This plate closes the rear of a robot's connector box and carries everything that plugs in there. Seen from outside, with x right and y up from its centre:

- The box's rim is 299 x 127 mm outside, with corners of 9.5 mm. It has M5 threads at x = ±46 and ±138, y = ±54, and a rubber gasket with a 15 mm land.
- Two heavy-duty connectors sit at x = 0 and x = 60, y = 0. Each needs an opening of 35 x 65 mm and four M4 screws on 32 x 83 mm. Their flanges are 43 x 93 mm.
- A battery board of 96 x 84 mm hangs 8 mm behind the plate, centred on x = -82. Its M3 screws lie on 86 x 74 mm.
- An M6 earth stud is needed beside the connectors, with room for a spanner.

Plugs are pushed in by hand. The box must reach IP54. We build 300 a year.

The plate has to hold screws from both sides and earth the robot, so I make it of mild steel S235, 4 mm thick. That thickness gives the M4 connector screws 4 / 0.7 = 5.7 turns of thread, and no nuts are needed inside the box. In aluminium the small threads would wear sooner each time a connector is changed.

The outline stays 1.5 mm inside the box's rim all round: 296 x 124 mm with 8 mm corners. Eight 5.5 mm holes clear its M5 screws, at most 108 mm apart, to press the gasket.

Both openings are 35 x 65 mm. The board hangs on closed-ended standoffs pressed into four 4.2 mm holes, so none of its screws shows outside. The earth stud's M6 thread is at x = 112, y = -25, which is 30 mm from the nearest connector flange.

A laser cuts the outline and openings without tooling. Threads and standoff holes are drilled in a jig, because they need a truer bore. Paint covers the rest, with the earth point masked.

CAD program (CadQuery, mm):

```python
"""Connector plate."""

import cadquery as cq

CLEARANCE = {3: 3.4, 4: 4.5, 5: 5.5, 6: 6.6, 8: 9, 10: 11, 12: 13.5, 16: 18}


def corners(width, height):
    return tuple((sx * width / 2, sy * height / 2) for sx, sy in ((1, 1), (-1, 1), (-1, -1), (1, -1)))


BOX_WIDTH = 296
BOX_Z = (6, 130)
BOX_HEIGHT = BOX_Z[1] - BOX_Z[0]
PLATE_THICKNESS = 4
PLATE_SCREWS = tuple((x, side * (BOX_HEIGHT / 2 - 8)) for side in (1, -1) for x in (-138, -46, 46, 138))
SOCKET_XS = (60, 0)
SOCKET_CUT = (35, 65)
SOCKET_SCREWS = corners(32, 83)
SOCKET_THREADS = tuple((x + u, v) for x in SOCKET_XS for u, v in SOCKET_SCREWS)
SOCKET_THREAD_D = 4
EARTH_THREAD = (112, -25)  # earth stud: the site's lug goes between its two nuts
EARTH_THREAD_D = 6
BOARD_X = -82
BOARD_SPOTS = corners(86, 74)
STANDOFF_D = 4.2
STANDOFF_HOLES = tuple((BOARD_X + x, y) for x, y in BOARD_SPOTS)

socket_cuts = (
    cq.Workplane("XY")
    .pushPoints([(x, 0) for x in SOCKET_XS])
    .rect(*SOCKET_CUT)
    .extrude(PLATE_THICKNESS)
    .edges("|Z")
    .fillet(2)
)

plate = (
    cq.Workplane("XY")
    .box(BOX_WIDTH, BOX_HEIGHT, PLATE_THICKNESS, centered=(True, True, False))
    .edges("|Z")
    .fillet(8)
    .cut(socket_cuts)
    .faces(">Z")
    .workplane(origin=(0, 0, PLATE_THICKNESS))
    .pushPoints(PLATE_SCREWS)
    .hole(CLEARANCE[5])
    .pushPoints(SOCKET_THREADS)
    .hole(SOCKET_THREAD_D)
    .pushPoints([EARTH_THREAD])
    .hole(EARTH_THREAD_D)
    .pushPoints(STANDOFF_HOLES)
    .hole(STANDOFF_D)
)

result = plate
```
